Steering torque, 50 N·m at peak, reaches a trolling motor's 43 mm shaft through this tube, which the shaft also slides through. Heights are from its foot. Outside it meets a lip seal and a 55 mm plain bush from 0 to 56 mm, a loose stop ring of 64.5 mm bore and 8 mm height at 184.7, a gear of 60 mm bore and 16 mm width at 193 with an 8 mm key, a ball bearing 55 x 9 at 232, an O-ring at 243, a loose plain bush and a thrust washer from 245 to 253, and a clamped collar from 253 to the top at 287. Inside, a 49 mm liner 40 mm long sits at each end; the upper one and the collar share an 8 x 7 x 28 key. Thrust presses the liners with 3.4 kN at 20 mm and 2.9 kN the other way at 267 mm. Salt water gets inside; 3,000 a year.

The loads sit close to the bearings, so the tube is lightly stressed: 2.9 kN x 30.5 mm = 88 N·m at the ball bearing, on 55 mm outside and 45 mm inside, is 10 MPa. Aluminium 6061 is enough, hard-anodised against salt and wear.

Diameters step so that stop ring and gear slide on from the top; the bearing, 0.01 mm tight on its seat, is pressed on after them. A 69 mm flange carries the stop ring, a 64 mm shoulder the gear, a groove its retaining ring, and a last shoulder the bearing. The lower shoulder stands 1.5 mm clear of the bush, so only the upper end locates the tube lengthwise.

Counterbores for the liners leave walls of 3 mm. A shallow groove in the lower one catches a barb on its liner. The upper keyway goes right through the wall, so a single key joins liner, tube and collar. Each end is turned and bored in one holding, which keeps journals and liners concentric; the keyways are milled.

The model, in build123d:

```python
"""Output tube. Its foot lies at z = -101, so a height from the foot is z + 101."""

import math
from build123d import *

X, Y, Z = Vector(1, 0, 0), Vector(0, 1, 0), Vector(0, 0, 1)
SIDES = (-1, 1)
LEAD_IN = 0.5
WELL_FOOT = -101
GEAR_FOOT = 92
GEAR_FACE = 16
JOURNAL_D = 55
BUSH_D = 60
BUSH_SEAT, BEARING_FOOT, TUBE_TOP, TUBE_BORE, LINER_D, LINER_L = -47, 131, 186, 45, 49, 40
LINER_KEY = (8, 7, 28)
LINER_KEY_H = 168
LINER_KEY_FLOOR = 22.2
HUB_FOOT = 83.7
SIDE = (Plane.XZ, Y)
END = (Plane.YZ, X)


def outline(points, inset=0.0):
    """A closed wire through corners (u, v, radius), moved inward by inset."""
    spots = [Vector(p[0], p[1]) for p in points]
    hand = math.copysign(1, sum(a.cross(b).Z for a, b in zip(spots, spots[1:] + spots[:1])))
    bends = []
    for k, here in enumerate(spots):
        a, b = (here - spots[k - 1]).normalized(), (spots[(k + 1) % len(spots)] - here).normalized()
        turn = math.atan2(a.cross(b).Z, a.dot(b))
        corner = here + Z.cross(a + b) * (hand * inset / (1 + a.dot(b)))
        r = max(points[k][2] - inset * math.copysign(1, turn * hand), 0.4) if len(points[k]) > 2 and points[k][2] else 0
        run = r * math.tan(abs(turn) / 2)
        bends.append((corner - a * run, corner + (b - a).normalized() * (r / math.cos(turn / 2) - r) if r else None, corner + b * run))
    edges = []
    for (start, middle, end), following in zip(bends, bends[1:] + bends[:1]):
        edges += [Edge.make_three_point_arc(start, middle, end)] if middle else []
        edges.append(Edge.make_line(end, following[0]))
    return Wire(edges)


def laid(shape, view, level):
    return shape.moved(Location(view[1] * level) * view[0].location)


def slot(a, b, width):
    """The outline of a slot between two centres."""
    a, b = Vector(*a), Vector(*b)
    along = (b - a).normalized() * (width / 2)
    across = Z.cross(along)
    return [(p.X, p.Y, width / 2 - 0.05) for p in (a - along - across, b + along - across, b + along + across, a - along + across)]


def pad(points, view, a, b, mode=Mode.ADD):
    extrude(Face(laid(outline(points), view, a)), amount=b - a, dir=view[1], mode=mode)


def pocket(points, view, a, b):
    pad(points, view, a, b, Mode.SUBTRACT)


def half_section(profile, axis=Axis.Z):
    """The face of a profile (radius, place along the axis)."""
    return Face(Wire.make_polygon([Vector(0, 0, r) + X * a if axis == Axis.X else Vector(r, 0, a) for r, a in profile]))


def turn(profile, axis=Axis.Z):
    revolve(half_section(profile, axis), axis)


def broken(profile, size=LEAD_IN):
    """A turned profile with its outer square corners chamfered; a corner with a third number takes that size."""
    spots = [Vector(p[0], p[1]) for p in profile]
    hand = sum(a.cross(b).Z for a, b in zip(spots, spots[1:] + spots[:1]))
    out = []
    for k, here in enumerate(spots):
        a, b = here - spots[k - 1], spots[(k + 1) % len(spots)] - here
        c = profile[k][2] if len(profile[k]) > 2 else size
        square = here.X and c and abs(a.dot(b)) < 1e-6 and a.cross(b).Z * hand > 0 and min(a.length, b.length) > 2 * c
        out += [here - a.normalized() * c, here + b.normalized() * c] if square else [here]
    return [(round(p.X, 3), round(p.Y, 3)) for p in out]


GEAR_KEYWAY = (8, 33.3)
GEAR_TOP, RING_T = GEAR_FOOT + GEAR_FACE, 2
GEAR_SEAT_R = BUSH_D / 2 - 0.05
BARB_H, BARB_L, BARB = 34, 4, 0.35  # keeps the lower liner in the tube
OUTPUT_TUBE = broken([  # its upper end alone is located, between the ball bearing and the thrust washer under the collar; its lower shoulder stands clear of the bush
    (LINER_D / 2, WELL_FOOT), (JOURNAL_D / 2 - 0.02, WELL_FOOT, 1), (JOURNAL_D / 2 - 0.02, BUSH_SEAT + 3.5), (31, BUSH_SEAT + 3.5), (31, HUB_FOOT - 5), (34.5, HUB_FOOT - 5), (34.5, HUB_FOOT),
    (32, HUB_FOOT), (32, GEAR_FOOT), (GEAR_SEAT_R, GEAR_FOOT), (GEAR_SEAT_R, GEAR_TOP, 0), (28.5, GEAR_TOP), (28.5, GEAR_TOP + RING_T + 0.15), (GEAR_SEAT_R, GEAR_TOP + RING_T + 0.15, 0),
    (GEAR_SEAT_R, BEARING_FOOT), (JOURNAL_D / 2 + 0.005, BEARING_FOOT), (JOURNAL_D / 2 + 0.005, TUBE_TOP, 1), (LINER_D / 2, TUBE_TOP), (LINER_D / 2, TUBE_TOP - LINER_L),
    (TUBE_BORE / 2, TUBE_TOP - LINER_L, 0), (TUBE_BORE / 2, WELL_FOOT + LINER_L, 0), (LINER_D / 2, WELL_FOOT + LINER_L),
    *[(LINER_D / 2 + dr, WELL_FOOT + BARB_H + dh, 0) for dr, dh in ((0, BARB_L + 0.2), (BARB + 0.15, BARB_L + 0.2), (BARB + 0.15, -0.2), (0, -0.2))]])
TUBE_KEY_FLOOR = 26
TUBE_KEYWAY = slot((0, GEAR_FOOT + 4.5), (0, GEAR_TOP - 4.5), GEAR_KEYWAY[0])


def liner_keyway(foot):
    """The outline of the liner's key, in a piece whose zero lies at the height foot."""
    width, _, length = LINER_KEY
    return slot(*[(0, LINER_KEY_H - foot + s * (length - width) / 2) for s in SIDES], width)


with BuildPart() as tube:
    turn(OUTPUT_TUBE)
    pocket(TUBE_KEYWAY, END, TUBE_KEY_FLOOR, 40)
    pocket(liner_keyway(0), SIDE, -40, -LINER_KEY_FLOOR)

result = tube.part
```
